- Holds the outer ring of a servo motor's rear ball bearing in its seat, so that an encoder disc on the shaft keeps its distance from its sensor.
- Bearing: 30 mm outside. Its inner ring, 16.4 mm across, turns with the shaft and must stay free. A 16 mm press tool also has to reach it.
- The outer ring stands 0.2 mm proud of the 42 mm platform round it.
- The platform has three M2.5 threads on an 18.2 mm radius, at 30°, 150° and 270°.
- The shaft pushes the outer ring against this part with up to 188 N.
- Encoder parts begin 3.6 mm above the ring's face, screw heads of 1.4 mm included. Two encoder feet occupy up to 19.5° each side of 0° and 180°, outside an 18.5 mm radius.
- 20,000 a year.

A flat plate does this job in 1.5 mm, and with the screw heads it takes 2.9 of the 3.6 mm available. Because the bearing stands proud, the plate bears on the outer ring before its lobes reach the platform.

The bore is 24 mm. It overlaps the outer ring's edge by 3 mm all round and stays 3.8 mm clear of the inner ring, so the press tool passes through. The body is 33 mm across, with three round-ended lobes, 6.6 mm wide, reaching out to the screws. They lie clear of the encoder's feet.

Each lobe takes a third of the push, 63 N, about 3.2 mm from the bearing's edge. At worst that bends the section through the screw hole with 63 × 3.2 / (3.7 × 1.5² / 6) = 145 MPa, on top of what the screws put in when they pull the lobes down. That second part is much the larger, so the strip is hardened spring steel. It is stamped, tumbled to take off the burr, and blackened against rust.

The part in FreeCAD (millimetres):

```python
"""Bearing retainer."""

import math
import FreeCAD as App
import Part
from FreeCAD import Vector

RETAINER_T, RETAINER_ID, RETAINER_OD, RETAINER_LOBE_R = 1.5, 24, 33, 3.3
RETAINER_SCREW_R = 18.2
RETAINER_ANGLE = 30
RETAINER_FILLET = 1
M25_HOLE = 2.9


def polar(r, angle):
    return r * math.cos(math.radians(angle)), r * math.sin(math.radians(angle))


def turn(point, angle):
    c, s = polar(1, angle)
    return (point[0] * c - point[1] * s, point[0] * s + point[1] * c, *point[2:])


def pattern(points, count):
    return [turn(p, 360 * i / count) for i in range(count) for p in points]


def circle_of(r, angle, count):
    return pattern([polar(r, angle)], count)


RETAINER_SPOTS = circle_of(RETAINER_SCREW_R, RETAINER_ANGLE, 3)

# Centre of the fillet between the disc and a lobe that points along +x
disc_r = RETAINER_OD / 2
fy = RETAINER_LOBE_R + RETAINER_FILLET
fx = math.sqrt((disc_r + RETAINER_FILLET) ** 2 - fy ** 2)
f_angle = math.degrees(math.atan2(fy, fx))

disc_x, disc_y = polar(disc_r, f_angle)
dx, dy = polar(RETAINER_FILLET, 225 + f_angle / 2)
mid_x, mid_y = fx + dx, fy + dy

edges = []
for i in range(3):
    angle = RETAINER_ANGLE + 120 * i

    def at(x, y):
        return Vector(*turn((x, y, 0), angle))

    next_start = Vector(*turn((disc_x, -disc_y, 0), angle + 120))
    edges += [
        Part.Arc(at(disc_x, -disc_y), at(mid_x, -mid_y), at(fx, -RETAINER_LOBE_R)).toShape(),
        Part.LineSegment(at(fx, -RETAINER_LOBE_R), at(RETAINER_SCREW_R, -RETAINER_LOBE_R)).toShape(),
        Part.Arc(
            at(RETAINER_SCREW_R, -RETAINER_LOBE_R),
            at(RETAINER_SCREW_R + RETAINER_LOBE_R, 0),
            at(RETAINER_SCREW_R, RETAINER_LOBE_R),
        ).toShape(),
        Part.LineSegment(at(RETAINER_SCREW_R, RETAINER_LOBE_R), at(fx, RETAINER_LOBE_R)).toShape(),
        Part.Arc(at(fx, RETAINER_LOBE_R), at(mid_x, mid_y), at(disc_x, disc_y)).toShape(),
        Part.Arc(at(disc_x, disc_y), at(*polar(disc_r, 60)), next_start).toShape(),
    ]

plate = Part.Face(Part.Wire(edges))
retainer = plate.extrude(Vector(0, 0, RETAINER_T))

retainer = retainer.cut(Part.makeCylinder(RETAINER_ID / 2, RETAINER_T))
for x, y in RETAINER_SPOTS:
    retainer = retainer.cut(Part.makeCylinder(M25_HOLE / 2, RETAINER_T, Vector(x, y, 0)))

result = retainer
Part.show(result)
```
